Design the piston of a small double-acting air gripper. Take the face of the rear stop as zero: a 22 mm boss with a central recess, 9.5 mm wide and 3 mm deep. The front stop is a flat wall at 14.4 mm, and the stroke between the two must be 5.1 mm. Air enters through that wall at radius 17 mm.

The bore is 40 mm. An 11.95 mm steel stem guides the piston. With the piston at the rear, the stem ends at 6.8 mm; an M5 × 12 socket screw from behind joins them without a leak.

The piston carries a 35.5 × 2.5 mm O-ring against the bore, a 5 × 1.5 mm O-ring round the screw, and a split magnet ring, 39.2 × 32 × 2 mm, for outside switches. Pressure: 0.7 MPa, 60 cycles a minute, -20 to 70 °C. Yearly need: 3,000.

Stops and stroke fix the length at 14.4 - 5.1 = 9.3 mm, and into that must go a seal, a magnet and a screw head. Aluminium 6061-T6 keeps the moving mass low and does not shield the magnet. It is turned from bar, then anodised.

The rim is 39.6 mm wide, 0.2 mm clear of the bore all round, because the stem does the guiding. The seal groove is 35.8 mm across and squeezes the O-ring by 0.4 mm. A land of 1.2 mm separates it from the magnet's groove.

A 22 mm boss in front meets the wall, while the rim ends 0.4 mm short of it, so incoming air can spread over the face. The stem fits a 12 mm pilot, 2.5 mm deep. Below it a seat 1.2 mm deep squeezes the small O-ring round the screw. The screw head sinks 2.4 mm and stands 2.6 mm out, into the rear stop's recess.

The model, in build123d:

```python
"""Piston. z = 0 is the face toward the cap, which is the rear stop.

BORE_END (the front stop), WEDGE_Z (the end of the stem) and PISTON_Z are counted from the gripper's rear face, 9 mm behind the face of the rear stop.
"""

from build123d import *

STROKE = 5.1  # of the piston; each jaw moves 4
EDGE = 0.3  # broken edges and lead-ins
BORE_D, BORE_END = 40, 23.4
ROD_D = 12
WEDGE_Z = 15.8
PISTON_Z, PISTON_D, PISTON_RIM_L = 9, BORE_D - 0.4, 8.9  # it floats on its seal, clear of the bore
PISTON_L = BORE_END - STROKE - PISTON_Z
BOSS_D = 22  # the bosses of piston and cap are the stops
PILOT_DEPTH = PISTON_Z + PISTON_L - WEDGE_Z
SEAL_GROOVE_D, SEAL_GROOVE_Z, SEAL_GROOVE_W = 35.8, 1.2, 3.15
MAGNET_BORE = 32
MAGNET_GROOVE_Z, MAGNET_GROOVE_W = 5.55, 2.15
BOLT_HOLE_D, BOLT_HEAD_ROOM, BOLT_SEAT_Z = 5.5, 9.5, 2.4
BOLT_RING_SEAT_D, BOLT_RING_SEAT_DEPTH = 8.6, 1.2  # the bolt is the seat's inner wall

rim, pilot, floor = PISTON_D / 2, ROD_D / 2, PISTON_L - PILOT_DEPTH
with BuildPart() as piston:
    with BuildSketch(Plane.XZ):
        Polygon((BOLT_HEAD_ROOM / 2, 0), (rim - EDGE, 0), (rim, EDGE), (rim, PISTON_RIM_L - EDGE), (rim - EDGE, PISTON_RIM_L),
                (BOSS_D / 2, PISTON_RIM_L), (BOSS_D / 2, PISTON_L), (pilot + EDGE, PISTON_L), (pilot, PISTON_L - EDGE), (pilot, floor),
                (BOLT_RING_SEAT_D / 2, floor), (BOLT_RING_SEAT_D / 2, floor - BOLT_RING_SEAT_DEPTH),
                (BOLT_HOLE_D / 2, floor - BOLT_RING_SEAT_DEPTH), (BOLT_HOLE_D / 2, BOLT_SEAT_Z), (BOLT_HEAD_ROOM / 2, BOLT_SEAT_Z), align=None)
        with Locations((SEAL_GROOVE_D / 2, SEAL_GROOVE_Z)):
            Rectangle(rim, SEAL_GROOVE_W, align=Align.MIN, mode=Mode.SUBTRACT)
        with Locations((MAGNET_BORE / 2, MAGNET_GROOVE_Z)):
            Rectangle(rim, MAGNET_GROOVE_W, align=Align.MIN, mode=Mode.SUBTRACT)
    revolve(axis=Axis.Z)

result = piston.part
```
